The base of a motion platform is a low three-sided housing with a drive in each corner. This part closes the middle of its top and comes off for access to the leads.

Measure from the machine's upright axis. Corners point to 0, 120 and 240 degrees, sides to 60, 180 and 300.

- It rests on flanges that run 346 to 384 mm from the axis along each side. Each has M8 nuts 360 out, at the middle and 75 to either side.
- Corner covers begin 318 mm out toward each corner.
- Inverter heat sinks lie 26 mm below it, 227 to 351 mm out toward each corner and 164 wide. Their warm air must rise freely, and air must also leave from the middle.
- A 2 mm plate is riveted below, with 4.8 mm rivets 92 mm out toward each corner.
- It carries only itself, indoors.
- 40 a year.

Flanges carry all three long edges, so a flat sheet will do. It is 3 mm S235, cut by laser with no bends. The sides end 383 mm from the axis, 1 mm inside the housing's face.

Toward each corner the edge steps back to 290 mm, and in the middle to 236. With the corner cover this leaves a wide opening over the heat sink. The scoop's floor is about 200 mm wide, against a heat sink of 164, so air can rise past both its flanks.

Nine slots of 34 x 72 mm, three toward each corner, let air out of the middle: about 218 cm² together. They start 148 mm from the axis, clear of the riveted plate. Nine 9 mm holes take the M8 screws, and their slack absorbs the error between three separate sides.

CAD program (FreeCAD, mm):

```python
"""Centre lid."""

import FreeCAD as App
import Part
from FreeCAD import Vector
from math import cos, radians, sin, tan

SIN30, COS30 = 0.5, cos(radians(30))
CLEAR = {3: 3.4, 4: 4.5, 5: 5.5, 6: 6.6, 8: 9, 10: 10.5, 12: 13.5, 16: 17.5}
RIVET = 4.8
PANEL_R = 384
SCREW_ROW_R = 360
CENTRE_LID_SCREWS = (-75, 0, 75)
LID_T = 3
LID_SLOTS, LID_SLOT_R, LID_SLOT, LID_RIVET_R = (-120, 0, 120), 165, (34, 72), 92
Z = Vector(0, 0, 1)


def outline(*corners):
    """A polygon; the third number rounds that corner."""
    points = [Vector(x, y, 0) for x, y, r in corners]
    arcs = []
    for i, (x, y, r) in enumerate(corners):
        p = points[i]
        back = (points[i - 1] - p).normalize()
        ahead = (points[(i + 1) % len(points)] - p).normalize()
        half_angle = back.getAngle(ahead) / 2
        setback = r / tan(half_angle)
        middle = p + (back + ahead).normalize() * (r / sin(half_angle) - r)
        arcs.append((p + back * setback, middle, p + ahead * setback))
    edges = []
    for i, arc in enumerate(arcs):
        edges.append(Part.Arc(*arc).toShape())
        edges.append(Part.LineSegment(arc[2], arcs[(i + 1) % len(arcs)][0]).toShape())
    return Part.Face(Part.Wire(edges))


def about_x(*half):
    """The corners of an outline that is symmetric about the x axis."""
    return [*half, *[(x, -y, *r) for x, y, *r in reversed(half)]]


def holes(places, d):
    """Cutters for round holes through the lid."""
    return [Part.makeCylinder(d / 2, LID_T, Vector(x, y, 0)) for x, y in places]


def beside(r, along):
    """From the frame of the side on a corner's +y hand into the corner's frame, whose x points from the axis to that corner."""
    return r * SIN30 + along * COS30, r * COS30 - along * SIN30


def on_side(r, x):
    """The point at x in a corner's frame on a side that lies r from the axis."""
    return x, (r - x * SIN30) / COS30


def turned(x, y, turn):
    """The point x, y turned about the z axis."""
    p = App.Rotation(Z, turn).multVec(Vector(x, y, 0))
    return p.x, p.y


LID_RIVETS = [turned(LID_RIVET_R, 0, turn) for turn in (0, 120, 240)]

edge, step, scoop = PANEL_R - 1, 290, 236
corner = about_x((*on_side(edge, step), 3), (step, 160, 15), (scoop, 105, 15))[::-1]
lid = outline(*[(*turned(x, y, turn), r) for turn in (0, 120, 240) for x, y, r in corner]).extrude(Vector(0, 0, LID_T))

w, h = LID_SLOT[0] / 2, LID_SLOT[1] / 2
slot = outline((-w, -h, 6), (w, -h, 6), (w, h, 6), (-w, h, 6)).extrude(Vector(0, 0, LID_T))
third = [slot.translated(Vector(LID_SLOT_R, y, 0)) for y in LID_SLOTS]
third += holes([beside(SCREW_ROW_R, along) for along in CENTRE_LID_SCREWS], CLEAR[8])

cutters = [cutter.rotated(Vector(0, 0, 0), Z, turn) for turn in (0, 120, 240) for cutter in third]
cutters += holes(LID_RIVETS, RIVET + 0.2)

result = lid.cut(cutters)
Part.show(result)
```
